A wheel of a farm carrier runs on a 40 mm shaft in two tapered roller bearings, set back to back in an oil-filled gear case. Their inner rings face each other 30 mm apart, and this part fills that gap: it passes on the clamp of an M24 hub nut tightened to 200 N·m, and sets the bearings' end play, 0.05 mm at most. It turns with the shaft inside a 60 mm bore, and may touch the rings only from 41.2 mm diameter, where the 0.6 mm corners of their bores end, up to 46 mm, where their cages begin. 600 are needed a year.

The nut's clamp is about 200 / (0.2 × 0.024) = 42 kN, and all of it passes through this ring. I use the full 46 mm that the bearings allow. With a 40.3 mm bore, which slides over the shaft, and 0.2 mm chamfers, each end face has 332 mm². The corners of the bearings' bores leave 300 mm² of that in contact, so the stress is 139 MPa. Mild steel S235 carries that without hardening.

The length decides the end play, and bearings vary, as does the shoulder in the case that keeps their outer rings apart. The ring is therefore turned from tube a little over its nominal 30 mm and faced to suit its own pair and case. A plain ring without steps makes that last cut easy and keeps both faces parallel. The chamfers stay small because larger ones would eat into a wall of only 2.85 mm. It runs in oil, so it is left bare; plating would only add an uncertain thickness to the one dimension that matters.

CAD program (FreeCAD, mm):

```python
"""Inner spacer."""

import FreeCAD as App
import Part
from FreeCAD import Vector

MAIN_BEARING = (40, 68, 19)
CONE_ABUTMENT = 46
MAIN_BEARING_Z = (84, 133)
SPACER_Z = MAIN_BEARING_Z[0] + MAIN_BEARING[2]


def turned(profile):
    """Revolves corners (r, z) about z."""
    points = [Vector(r, 0, z) for r, z in profile]
    face = Part.Face(Part.makePolygon(points + points[:1]))
    return face.revolve(Vector(0, 0, 0), Vector(0, 0, 1), 360)


def ring_profile(bore, outside, z0, z1, edge=0.5):
    """A chamfered ring's corners (r, z)."""
    a, b = bore / 2, outside / 2
    return [(a + edge, z0), (b - edge, z0), (b, z0 + edge), (b, z1 - edge), (b - edge, z1), (a + edge, z1), (a, z1 - edge), (a, z0 + edge)]


INNER_SPACER = ring_profile(40.3, CONE_ABUTMENT, SPACER_Z, MAIN_BEARING_Z[1], 0.2)  # faced to suit its bearings and case, for 0.05 of end play at most with the hub nut at 200 N m


def make_inner_spacer():
    return turned(INNER_SPACER)


result = make_inner_spacer()
Part.show(result)
```
